- Replaceable seat at the bottom of a steam trap's chamber. Water enters from the chamber round it and leaves downward.
- Datum: the face that lands on the gasket, z up.
- Body: M12 × 1, threaded down to z −13.1, under a gasket 18 × 13.3 × 1.5; a recess 22 mm across surrounds the seat's foot. It is tightened to 20 N m by a socket from above.
- Valve shaft: 4.8 mm, with a 4 mm nose and a 90° cone; lifts 2 mm at the usual setting.
- Return spring: 15.4 mm inside, 18.2 mm outside, standing at z 6. It pulls the valve open with 16 N from shut.
- Must pass 500 kg/h of cold water at 1.0 MPa, and let that spring open the valve at the same pressure.
- Steam at 184 °C; fast, wet flow past the seat.
- Quantity: 5,000 a year.

Wet steam at speed cuts soft metal, so the seat is 420 stainless, turned from 18 mm hexagon bar, cross drilled and hardened. The shaft's guide and the sealing cone are then ground in one holding, which keeps them in line.

The orifice is 3 mm with a lip of 3.8 mm. At 1.0 MPa the valve is held shut by at most 11 N, against the spring's 16 N. A 4 mm orifice with the same lip would need 18 N. The 3 mm hole passes about 0.6 × 7.07 mm² × 45 m/s, or 680 kg/h.

One 3.5 mm hole drilled right across gives two inlets, 19 mm² together. Above it the 5 mm guide bore runs up to z 9. Below, a 6 mm bore keeps the orifice short. A 15 mm spigot centres the return spring, and the cone above it leads the spring on. A 0.8 mm fillet strengthens the corner under the hexagon.

CAD program (CadQuery, mm):

```python
"""Valve seat."""

from math import cos, radians, tan
import cadquery as cq

SEAT_M, SEAT_PITCH = 12, 1
SEAT_AF, SEAT_HEX_H, SEAT_L, SEAT_FILLET, SEAT_TOP, SEAT_TOP_D = 18, 6, 11.5, 0.8, 9, 12
ORIFICE_D, ORIFICE_Z, SEAT_FACE = 3, 1, 0.4  # small, so that the return spring can open it against 1.0 MPa
EXIT_D, EXIT_DEPTH, CROSS_D, CROSS_Z = 6, 8.5, 3.5, 3
GUIDE_BORE = 5
RETURN_PILOT = 15
PILOT_H = 1.5


def turned(*outline):
    """A solid of revolution about z from (diameter, z) points, closed to the axis at both ends."""
    points = [(0, outline[0][1]), *((d / 2, z) for d, z in outline), (0, outline[-1][1])]
    return cq.Workplane("XZ").polyline(list(dict.fromkeys(points))).close().revolve(360, (0, 0, 0), (0, 1, 0))


def hexagon(flats, height, top_angle=30):
    """A hexagon standing on z = 0, its corners chamfered at both ends."""
    face, corner, drop = hex_chamfer(flats)
    top_drop = hex_chamfer(flats, top_angle)[2]
    return (
        cq.Workplane("XY")
        .polygon(6, flats / cos(radians(30)))
        .extrude(height)
        .intersect(turned((face, 0), (corner, drop), (corner, height - top_drop), (face, height)))
    )


def hex_chamfer(flats, angle=30):
    """The chamfer of a hexagon: its diameter at the face, one just past the corners, and the drop between them."""
    face, corner = flats - 0.4, flats / cos(radians(30)) + 0.4
    return face, corner, (corner - face) / 2 * tan(radians(angle))


def root(major, pitch):
    """Diameter of a thread's relief and of its start chamfer."""
    return major - 1.5 * pitch


def spigot(major, pitch, length):
    """A thread below a gasket face at z = 0."""
    low = root(major, pitch)
    return turned((major, 0), (major, (major - low) / 2 - length), (low, -length))


def point(d, angle=140):
    """Length of a drill's point."""
    return d / 2 / tan(radians(angle / 2))


seat = (
    hexagon(SEAT_AF, SEAT_HEX_H)
    .union(turned((RETURN_PILOT, SEAT_HEX_H), (RETURN_PILOT, SEAT_HEX_H + PILOT_H), (SEAT_TOP_D, SEAT_TOP)))  # leads the return spring on
    .union(spigot(SEAT_M, SEAT_PITCH, SEAT_L))
)
# the corner between the thread and the gasket face
reach = SEAT_M / 2 + 0.5
seat = seat.edges(
    cq.selectors.BoxSelector((-reach, -reach, -0.1), (reach, reach, 0.1), boundingbox=True)
).fillet(SEAT_FILLET)

bore = turned((GUIDE_BORE, SEAT_TOP), (GUIDE_BORE, ORIFICE_Z), (ORIFICE_D + 2 * SEAT_FACE, ORIFICE_Z),
              (ORIFICE_D, ORIFICE_Z - SEAT_FACE), (ORIFICE_D, -SEAT_L))
exit_bore = turned((EXIT_D, -SEAT_L), (EXIT_D, EXIT_DEPTH - SEAT_L), (0, EXIT_DEPTH - SEAT_L + point(EXIT_D)))
cross = cq.Workplane("XZ", origin=(0, 0, CROSS_Z)).circle(CROSS_D / 2).extrude(SEAT_AF, both=True)

result = seat.cut(bore).cut(exit_bore).cut(cross)
```
